To clamp our rotary table, a shoe hooks over a lip on the wheel beneath it and pulls down with 11 kN. Design the shoe; we need 300 a year.

Heights are from the lip's upper face, radii from the table's axis. The lip is 14 mm thick and its inner edge is at 62 mm radius. Above it, the wheel's wall is at 70 mm, and screw heads sweep past at a height of 16 mm.

The shoe slides upright in a 30 mm bore at 54 mm radius. The bore starts at −15 mm, and a plate crosses below it at −70 mm. The shoe can only enter from below, with the wheel already in place.

An 18 mm round wedge comes in from outside, its axis at −32 mm. Its ramp faces down, passes −38.5 mm at 69 mm radius and rises 25° inward; its tip reaches 63 mm radius. Released, the shoe must lift 1.4 mm clear of the lip. Oil and coolant are present.

The shoe must pass a lip that it later hooks over. A flat on one side, 5 mm from its axis, clears the lip by at least 1.3 mm on the way up. A quarter turn then brings the hook over the lip. An M6 hole in the lower end takes a bolt as a handle.

It is a 29.96 mm bar, 72 mm long, turned from 42CrMo4 and milled. The lip's notch is 15.5 mm high, which leaves 1.5 mm for the 1.4 mm lift. The hook is 12 mm thick and overlaps the lip by 7 mm, at about 11,000 / 102 = 108 MPa.

The lower notch slopes 25° to match the wedge, and the wedge presses on its floor. Both notches open outward, so the pull runs beside the remaining steel. At the upper one the flat cuts the same section, so the stress peaks in the corner where the two meet: 11,000 × 11.4 / 645 = 194 MPa of bending and 11,000 / 349 = 32 MPa of tension. Together that is 226 MPa; a 30 mm bar of this steel, quenched and tempered, yields at 750 MPa.

The lower end stays 10 mm above the plate.

The part in CadQuery (millimetres):

```python
"""Clamp shoe. Held on an M6 bolt, it goes in from below with its flat past the lip of the table's wheel, and a quarter turn
hooks one notch over that lip. The wedge draws the other notch down.
The lip's upper face is at z = 4. The shoe's axis is at x = y = 0, and the table's axis lies 54 mm from it, towards +y."""

import cadquery as cq

PLAY = 0.04
PITCH = {6: 1}
LIP_Z = (-10, 4)
CLAMP_Z = -28
SHOE_D = 30
SHOE_Z = (-56, 16)
LIP_NOTCH = (15.5, 10)
RAMP_NOTCH = (15.5, 14)
WEDGE = 25
RAMP_DROP = 6.5


def notch(width, depth):
    """Cutter for a notch, with the floor's outer edge through the origin and the metal towards +y."""
    return (
        cq.Workplane("XY")
        .box(SHOE_D, SHOE_D, width, centered=(True, False, False))
        .translate((0, depth - SHOE_D, 0))
    )


LIP_FLOOR = (0, -SHOE_D / 2, LIP_Z[1] - LIP_NOTCH[0])
RAMP = (0, -SHOE_D / 2, CLAMP_Z - RAMP_DROP)
SHOE_FLAT_SIZE = (LIP_NOTCH[0] + SHOE_Z[1] - LIP_Z[1] + 2, LIP_NOTCH[1])

lip = notch(*LIP_NOTCH).translate(LIP_FLOOR)
flat = notch(*SHOE_FLAT_SIZE).translate(LIP_FLOOR).rotate((0, 0, 0), (0, 0, 1), 90)
ramp = notch(*RAMP_NOTCH).rotate((0, 0, 0), (1, 0, 0), WEDGE).translate(RAMP)

# Tapped hole for the handle, with the core under the thread
thread_d, thread_depth = 6, 12
core_d, core_depth = thread_d - PITCH[thread_d], thread_depth + 3 * PITCH[thread_d]
bottom = cq.Workplane("XY", origin=(0, 0, SHOE_Z[0]))
handle = bottom.circle(thread_d / 2).extrude(thread_depth)
core = bottom.circle(core_d / 2).extrude(core_depth)

d = SHOE_D - PLAY
shoe = (
    cq.Workplane("XY", origin=(0, 0, SHOE_Z[0]))
    .circle(d / 2)
    .extrude(SHOE_Z[1] - SHOE_Z[0])
    .faces("<Z or >Z")
    .edges()
    .chamfer(1)
    .cut(lip)
    .cut(flat)
    .cut(ramp)
    .cut(handle)
    .cut(core)
)

result = shoe
```
